- Two neighbouring arms of a scissor jack must turn by equal and opposite angles. This piece strengthens the gear teeth at their ends.
- The arms pivot on Ø9 rivets 35 mm apart and swing through 81°.
- It is fixed flat inside an arm's wall, round the rivet. The wall is 2 mm steel (yield 355 MPa) and is cut to the same teeth as this piece.
- Tooth force: about 3 kN at each wall, an estimate for a loaded jack on a 3° slope.
- The rivet presses on each wall and its plate with 6.65 kN, and the arm turns on it.
- Paint adds about 0.06 mm to every face. The teeth must still run free.
- One piece should fit either wall of any arm. Eight a jack, 1,600,000 a year.

Teeth only 2 mm wide are too weak for 3 kN, and a 2 mm wall alone would bear on the rivet with 6,650 / (9 x 2) = 369 MPa, past its yield. A 4 mm plate of S355 cures both. With the wall it makes a 6 mm tooth face, which I estimate to yield near 3.9 kN. A drawn collar adds 1.5 mm, so 7.5 mm of bore turns on the rivet at 98 MPa.

A progressive die draws the collar, presses three projections and blanks the teeth, and the plate is projection welded to the wall. A flat face would spread the welding current over the whole plate, so the face against the wall has a projection behind each tooth, 5 mm across and 1.25 mm high, 11 mm from the rivet's axis. The weld flattens them, and the plate then lies against the wall. Their punches leave pits of the same size in the other face, 1.85 mm clear of the collar.

Eight teeth to the circle keep each tooth nearly 7 mm thick. The swing of 81° is 1.8 pitches, so three teeth are enough. Tips at 21 mm and roots at 13 mm leave 1 mm between mating arms. The pressure angle is 25°, and tips and roots are rounded by 2 mm. Bare backlash is 0.55 mm, of which about 0.3 mm is left after painting. The outline is symmetric about the middle tooth, so the plate can be turned over for the opposite wall.

The part in FreeCAD (millimetres):

```python
"""Sector. It lies against the wall with z = 0."""

import FreeCAD as App
import Part
from FreeCAD import Vector
from math import acos, cos, degrees, hypot, pi, radians, sin, tan

PIVOT_X = 17.5
PLAY = 0.3                   # beside an arm and round its pins, with room for the powder coat
TEETH, SECTOR_TEETH, SECTOR_T = 8, 3, 4
PITCH = 360 / TEETH
TIP_R, ROOT_R, TOOTH_R = 21, 13, 2
PRESSURE_ANGLE, BACKLASH = 25, 0.55          # 0.3 once coated; the flanks stay free when load closes the pivots
RIVET_COLLAR = 1.5                           # with wall and plate, 7.5 of bore turns on the rivet
PROJECTION_D, PROJECTION_H, PROJECTION_AT = 5, 1.25, 11    # one behind each tooth, below z = 0 until the weld flattens it
DOME_R = ((PROJECTION_D / 2) ** 2 + PROJECTION_H ** 2) / 2 / PROJECTION_H
RIVET_D = 9
RIVET_HOLE = RIVET_D + PLAY

Z = Vector(0, 0, 1)


def polar(r, angle, z=0):
    return Vector(r * cos(radians(angle)), r * sin(radians(angle)), z)


def upright_edges(shape):
    """The edges that run through the thickness of the sector."""
    return [e for e in shape.Edges if abs(e.CenterOfMass.z - SECTOR_T / 2) < 0.005]


def tooth():
    """One stub tooth along x; each flank is an arc through three points of the involute."""
    base_r = PIVOT_X * cos(radians(PRESSURE_ANGLE))
    involute = lambda r: tan(acos(base_r / r)) - acos(base_r / r)
    half = pi / TEETH / 2 - BACKLASH / 4 / PIVOT_X + involute(PIVOT_X)
    flank = [polar(r, degrees(half - involute(r))) for r in (base_r + 0.2, PIVOT_X + 1, TIP_R)]
    lower = [Vector(p.x, -p.y, 0) for p in flank]
    lower_start = Vector(ROOT_R / 2, lower[0].y, 0)
    flank_end = Vector(ROOT_R / 2, flank[0].y, 0)
    outline = Part.Wire([
        Part.LineSegment(lower_start, lower[0]).toShape(),
        Part.Arc(lower[0], lower[1], lower[2]).toShape(),
        Part.LineSegment(lower[2], flank[2]).toShape(),
        Part.Arc(flank[2], flank[1], flank[0]).toShape(),
        Part.LineSegment(flank[0], flank_end).toShape(),
        Part.LineSegment(flank_end, lower_start).toShape(),
    ])
    solid = Part.Face(outline).extrude(Vector(0, 0, SECTOR_T))
    tip_edges = [e for e in upright_edges(solid) if e.CenterOfMass.x > PIVOT_X]
    return solid.makeFillet(TOOTH_R, tip_edges)


def sector():
    """The teeth on their root circle, the middle one along x."""
    one_tooth = tooth()
    teeth = [one_tooth.rotated(Vector(0, 0, 0), Z, (i - 1) * PITCH) for i in range(SECTOR_TEETH)]
    body = Part.makeCylinder(ROOT_R, SECTOR_T).multiFuse(teeth).removeSplitter()
    root_edges = [
        e for e in upright_edges(body)
        if abs(hypot(e.CenterOfMass.x, e.CenterOfMass.y) - ROOT_R) < 0.005
    ]
    return body.makeFillet(TOOTH_R, root_edges)


collar = Part.makeCylinder((RIVET_HOLE + SECTOR_T) / 2, RIVET_COLLAR, Vector(0, 0, SECTOR_T))
bore = Part.makeCylinder(RIVET_HOLE / 2, SECTOR_T + RIVET_COLLAR)
projections = [
    Part.makeSphere(
        DOME_R,
        polar(PROJECTION_AT, (i - 1) * PITCH, DOME_R - PROJECTION_H),
        Z,
        -90,
        degrees(acos(1 - PROJECTION_H / DOME_R)) - 90,
        360,
    )
    for i in range(SECTOR_TEETH)
]
plate = sector().fuse(collar).cut(bore)
plate = plate.multiFuse(projections)
for projection in projections:
    plate = plate.cut(projection.translated(Vector(0, 0, SECTOR_T)))  # the punches leave pits

result = plate.removeSplitter()
Part.show(result)
```
